The tilting camera head of a toy drone is a two-part housing. This is the rear part, which holds the tilt servo.

Datum: tilt axis = x, y rearward, z up. All in mm.
- Joint with the front part at y 0: 19.8 wide at the foot, 24.6 at the top, z ±11.6.
- Front part's screw bosses at (x, z) = (6.9, 6.9) and (–6.9, –6.9), 3.8 across, reaching 0.6 past the joint; they take 1.7 mm tapping screws 6 long.
- Fixed trunnions on the axis, 6.0 across, from each side in to x ±10.4; the fixed drums that carry them have their faces at x ±14.4.
- Servo body: x –5.5 to 8.4, y –3 to 10.3, z ±3.1; peak torque 15 mN m about x.
- The head tilts 90° nose-down. A ceiling lies at z 12.5, a wall at y 12.8.
- 100,000 a year.

Turning under a ceiling 12.5 mm above its axis, the housing needs a round back. I give it a 12.2 mm radius about the tilt axis, which clears by 0.3 mm at every angle, or about half that with the trunnions' play taken up.

It is an ABS moulding with 1.2 mm walls, drawn along y. Because the joint lies on the tilt axis, this part forms only half of the 6.25 mm trunnion bore, and no side core is needed. Half-collars, 9.6 mm across, lengthen the bearing to x = ±14.2 and stop 0.2 mm short of the drums.

Ribs above, below, behind and at one end make a cradle for the servo with 0.1 mm of glue room above and below. The ribs take its torque into the housing.

The screws enter from behind through 3.6 mm wells. Shallow recesses round the front part's bosses line up the two halves before the screws go in.

The model, in FreeCAD:

```python
"""Camera back."""

import math
import FreeCAD as App
import Part
from FreeCAD import Vector

WALL = 1.2
DRAFT = 1.0
GAP = 0.15  # between mouldings that meet at a seam
GLUE_GAP = 0.1
CLEAR_D = 2.1
WELL_D = 3.8  # counterbore for a screw head
BOSS_D, WELL_BOSS_D = 3.8, 6.0
HEAD_BACK_R = 12.2
HEAD_FLARE = 1.0
BEZEL = [(9.0, -10.6, 3), (11.2, 10.6, 2.4)]  # the +x half: x, z, corner radius
HEAD_SCREWS, HEAD_SPIGOT = [(6.9, 6.9), (-6.9, -6.9)], 0.6
COLLAR_D = 9.6
TRUNNION_D = 6
TRUNNION_PLAY = 0.25
DRUM_X = (14.4, 21.6)
SERVO_X = (-5.5, 8.4)
SERVO_Y = (-3, 10.3)
SERVO_T = 6.2


def block(x0, x1, y0, y1, z0, z1):
    return Part.makeBox(x1 - x0, y1 - y0, z1 - z0, Vector(x0, y0, z0))


def peg(x, z, d, y0, y1, draft=0.0):
    """A round boss or hole along y that is d across at y0 and narrows toward y1."""
    base, way, height = Vector(x, y0, z), Vector(0, 1, 0), y1 - y0
    if draft:
        return Part.makeCone(d / 2, d / 2 - height * slope(draft), height, base, way)
    return Part.makeCylinder(d / 2, height, base, way)


def both_sides(shape):
    return [shape, shape.mirror(Vector(0, 0, 0), Vector(1, 0, 0))]


def slope(degrees):
    return math.tan(math.radians(degrees))


def head_plan(y, inset=0.0):
    """The outline of the head at depth y, narrowed by the draft."""
    grow = HEAD_FLARE - inset - y * slope(DRAFT)
    (x0, z0, r0), (x1, z1, r1) = BEZEL
    down, up = Vector(0, 0, -1), Vector(0, 0, 1)
    side = Vector(z1 - z0, 0, x0 - x1).normalize()  # square to the sloping side
    low = Vector(x0 - r0 * (1 + side.z) / side.x, y, z0 + r0)
    high = Vector(x1 - r1 * (1 - side.z) / side.x, y, z1 - r1)

    arcs = []
    for centre, r, a, b in ((low, r0 + grow, down, side), (high, r1 + grow, side, up)):
        middle = (a + b).normalize()
        arcs.append([centre + a * r, centre + middle * r, centre + b * r])
    arcs += [[Vector(-p.x, p.y, p.z) for p in reversed(arc)] for arc in reversed(arcs)]

    edges = []
    for arc, after in zip(arcs, arcs[1:] + arcs[:1]):
        edges.append(Part.Arc(*arc).toShape())
        edges.append(Part.LineSegment(arc[2], after[0]).toShape())
    return Part.Wire(edges)


def head_body(depth, inset=0.0):
    """The drafted head, rounded at the back about the trunnions' axis."""
    body = Part.makeLoft([head_plan(0, inset), head_plan(depth, inset)], True, True)
    return body.common(along_axis(2 * (HEAD_BACK_R - inset), -20, 20))


def along_axis(d, x0, x1):
    return Part.makeCylinder(d / 2, x1 - x0, Vector(x0, 0, 0), Vector(1, 0, 0))


def head_room(inset=WALL):
    """The room in the back."""
    return head_body(HEAD_BACK_R, inset)


def head_collars():
    x = DRUM_X[0] - 0.2
    profile = [(0, 10), (COLLAR_D / 2 + 2, 10), (COLLAR_D / 2, x - 1.4), (COLLAR_D / 2, x), (0, x), (0, 10)]
    face = Part.Face(Part.makePolygon([Vector(along, 0, r) for r, along in profile]))
    return both_sides(face.revolve(Vector(0, 0, 0), Vector(-1, 0, 0), 180))


def head_bore():
    return along_axis(TRUNNION_D + TRUNNION_PLAY, -20, 20)


def head_wells():
    return [peg(x, z, WELL_D - 0.2, HEAD_SPIGOT + WALL, HEAD_BACK_R + 1, -0.5) for x, z in HEAD_SCREWS]


outside = head_body(HEAD_BACK_R + 1).removeSplitter()
half = SERVO_T / 2 + GLUE_GAP
back = outside.fuse(head_collars()).removeSplitter()
back = back.cut(head_room()).cut(head_bore())

# the servo's cradle and the screws' wells
cradle = [block(x0, x1, 7.8, HEAD_BACK_R, z0, z1) for x0, x1, z0, z1 in
          ((-3.5, 3.5, half, half + WALL),
           (-3.5, 3.5, -half - WALL, -half),
           (SERVO_X[0] - GLUE_GAP - WALL, SERVO_X[0] - GLUE_GAP, -2, 2),
           (-3, 3, -0.6, 0.6))]
bosses = [peg(x, z, WELL_BOSS_D - 0.2, 0, HEAD_BACK_R, -0.5) for x, z in HEAD_SCREWS]
back = back.fuse([part.common(outside) for part in cradle + bosses]).removeSplitter()
back = back.cut(block(*SERVO_X, *SERVO_Y, -half, half))

holes = [peg(x, z, d, 0, depth) for x, z in HEAD_SCREWS
         for d, depth in ((BOSS_D + GAP, HEAD_SPIGOT), (CLEAR_D, 3))]
for hole in head_wells() + holes:
    back = back.cut(hole)

result = back.removeSplitter()
Part.show(result)
```
